One central motor drives both sides of a laser cutter's gantry. On each side a shaft carries the turning from a coupling to a belt pulley. Distances are along the shaft, from the machine's middle.

- Coupling: clamp hub, 12 mm bore, with room for the shaft from 50 to 68 mm.
- Pulley: 12 mm bore, 19 mm wide, centred at 539 mm, held by an M4 set screw at its middle.
- Ball bearing 10 x 26 x 8, from 555 to 563 mm; it is pressed on the shaft.
- Peak torque: 2.7 N m; the belt pulls sideways with up to 470 N.
- Twist may cost at most 0.2 mm at the belt, whose pitch radius is 11.5 mm.
- Speed: about 420 rpm, often reversed.
- 400 a year.

Twist decides more than strength here. Over the 471 mm between hub and pulley, a 12 mm steel shaft turns 0.0078 rad at 2.7 N m, which is 0.09 mm at the belt. Bending from the 470 N belt pull, 20 mm from the bearing, is about 53 MPa.

Ground C45 bar already has the diameter that coupling and pulley need, so most of the 513 mm length stays untouched. Only the outer end is turned, to a 10.01 mm journal 8 mm long. The extra hundredth gives the bearing its press fit, and the step at 555 mm locates it.

A flat 10 mm long and 0.5 mm deep is milled at 539 mm for the set screw. It stops the pulley from slipping, and keeps the screw's burr below the surface, so the pulley comes off again. The hub end stays round, so the coupling can be clamped at any angle. Both ends are chamfered by 0.5 mm.

CAD program (FreeCAD, mm):

```python
"""Cross shaft. z is measured from the middle of the machine."""

import FreeCAD as App
import Part
from FreeCAD import Vector

BEARING_BORE = 10
BEARING_W = 8
JOURNAL = BEARING_BORE + 0.01
SHAFT = 12
FLAT = 0.5
Y_RAIL_X = 575
Y_BELT_X = 539
Y_BEAM = (40, 35)
Y_INNER = Y_RAIL_X - Y_BEAM[0] / 2
COUPLING_X = 48
CROSS_SHAFT_FROM = COUPLING_X + 2


def turned(*corners):
    """Half a section for revolve, through corners (diameter, z)."""
    points = [Vector(d / 2, 0, z) for d, z in corners]
    return Part.Face(Part.makePolygon(points + points[:1]))


def shaft_flat(d, z):
    """The seat of a set screw."""
    return Part.makeBox(d / 2 + FLAT, 2 * d, 10, Vector(d / 2 - FLAT, -d, z - 5))


start, end = CROSS_SHAFT_FROM, Y_INNER + BEARING_W
section = turned(
    (0, start),
    (SHAFT - 1, start),
    (SHAFT, start + 0.5),
    (SHAFT, Y_INNER),
    (JOURNAL, Y_INNER),
    (JOURNAL, end - 0.5),
    (JOURNAL - 1, end),
    (0, end),
)
shaft = section.revolve(Vector(0, 0, 0), Vector(0, 0, 1), 360)
shaft = shaft.cut(shaft_flat(SHAFT, Y_BELT_X))

result = shaft
Part.show(result)
```
